At the top of a scissor lift, one pair of links slides along the underside of the platform, and this crosspiece joins them to the guides. From the middle of the pivot axis, two size 15 rail blocks sit at ±85 mm, with their mounting faces 12.5 mm above the axis and four M3 threads each in a 25 mm square, 4 mm deep. A 15 mm pin stands out at each end on the axis, where the links' bushes begin 124.25 mm from the middle. When the lift is down, adjustable stops support the crosspiece from below at ±60 mm, 14 mm ahead of the axis. It carries up to 600 N, and 200 N sideways. Plan for 500 a year.

The loads are small here: 300 N at each pin, 48 mm outside its rail block, bends a solid bar at only about 4 MPa. Geometry sets the size, so stock flat bar in 6061 is enough, sawn and milled to 248 mm.

At 25 mm high, the bar puts its top face 12.5 mm above the axis, right under the blocks, and leaves 5 mm above and below each pin. At 35 mm wide it holds the blocks' screws, 12.5 mm from the axis, which clear the pin bores by almost 5 mm.

The pin bores are reamed 22 mm deep for a press fit, in a jig that keeps both ends in line. The M3 screws come from below through counterbores 3.5 mm deep, so their heads are sunk, and 25 mm screws reach 3.5 mm into the blocks' threads without touching bottom.

The model, in build123d:

```python
"""Top carriage."""

from typing import NamedTuple
from build123d import *

UP = (0, 0, 1)
SIDES = (1, -1)  # right, left
UNDER_FACE = (Align.CENTER, Align.CENTER, Align.MAX)
DECK_TOP = 305
DECK_T = 2.5
UPPER_T = 8
STAGE_H = 70
PIVOT_Z = 126
LINK_T = 16
INNER_X = 108
LINK_PLAY = 0.25
SHAFT_D = 15
BUSH_FLANGE_T = 1
PIN_SEAT, PIN_PRESS = 22, 0.03
GUIDE_X = 85
GUIDE_H = 16
BLOCK_HOLES = 25
BLOCK_GRIP = 21.5
TOP_CARRIAGE = (35, 25)
TOP_Z = PIVOT_Z + 2 * STAGE_H
OUTER_X = INNER_X + LINK_T + BUSH_FLANGE_T + LINK_PLAY
OUTER_BAR = 2 * (OUTER_X - BUSH_FLANGE_T - LINK_PLAY)
UPPER_Z = DECK_TOP - DECK_T - UPPER_T


def grid(across, along):
    """The four corners of a hole pattern."""
    return [(s * across / 2, e * along / 2) for s in SIDES for e in SIDES]


PITCH = {3: 0.5, 4: 0.7, 5: 0.8, 6: 1.0, 8: 1.25, 10: 1.5}
CLEAR = {3: 3.4, 4: 4.5, 5: 5.5, 6: 6.6, 8: 9, 10: 10.5}
POINT = 0.3  # height of a drill's point, in diameters
LEAD_IN = 0.5


class Drilling(NamedTuple):
    """A hole: its mouth, its direction and how it is finished (drill, tap or ream)."""

    at: tuple
    along: tuple
    d: float
    depth: float
    finish: str = "drill"
    through: bool = False
    sink: float = 0  # diameter of a 90 degree countersink
    bore: tuple = (0, 0)  # diameter and depth of a counterbore

    @property
    def pilot(self):
        return round({"tap": self.d - PITCH.get(self.d, 0), "ream": round(self.d, 1) - 0.25}.get(self.finish, self.d), 2)

    @property
    def pilot_depth(self):
        return self.depth + (0 if self.through else {"tap": 3 * PITCH.get(self.d, 0), "ream": 0.5}.get(self.finish, 0))


def clearance(at, along, size, depth, **more):
    return Drilling(at, along, CLEAR[size], depth, through=True, **more)


def reamed(at, along, d, depth, through=False):
    return Drilling(at, along, d, depth, "ream", through, sink=round(d, 1) + 2 * LEAD_IN)


def turned(*profile):
    """A solid of revolution about z from (radius, z) corners."""
    with BuildPart() as part:
        with BuildSketch(Plane.XZ):
            Polygon(*dict.fromkeys(profile), align=None)
        revolve(axis=Axis.Z)
    return part.part


def drills(holes):
    """The rooms that these holes take."""
    rooms = []
    for h in holes:
        r, (bore_d, bore_depth) = h.d / 2, h.bore
        wide = bore_d / 2 or r
        mouth = [(h.sink / 2, 0), (wide, h.sink / 2 - wide)] if h.sink else [(wide, 0)]
        mouth += [(wide, bore_depth), (r, bore_depth)] if bore_d else []
        end = [(0, h.depth)] if h.through else [(h.pilot / 2, h.depth), (h.pilot / 2, h.pilot_depth), (0, h.pilot_depth + POINT * h.pilot)]
        rooms.append(Plane(h.at, z_dir=h.along) * turned((0, 0), *mouth, (r, h.depth), *end))
    return rooms


def pin_seats(length):
    """The press fits in both ends of a cross bar, whose pivot axis is x."""
    return [reamed((s * length / 2, 0, 0), (-s, 0, 0), SHAFT_D - PIN_PRESS, PIN_SEAT) for s in SIDES]


def block_holes(face, way, thick):
    """Counterbored holes for the two rail blocks."""
    return [clearance((s * GUIDE_X + x, y, face), way, 3, thick, bore=(6.5, thick - BLOCK_GRIP)) for s in SIDES for x, y in grid(BLOCK_HOLES, BLOCK_HOLES)]


TOP_CARRIAGE_FACE = UPPER_Z - GUIDE_H - TOP_Z
TOP_BLOCK_HOLES = block_holes(TOP_CARRIAGE_FACE - TOP_CARRIAGE[1], UP, TOP_CARRIAGE[1])

with BuildPart() as part:
    with Locations((0, 0, TOP_CARRIAGE_FACE)):
        Box(OUTER_BAR, *TOP_CARRIAGE, align=UNDER_FACE)
    add(drills(TOP_BLOCK_HOLES + pin_seats(OUTER_BAR)), mode=Mode.SUBTRACT)

result = part.part
```
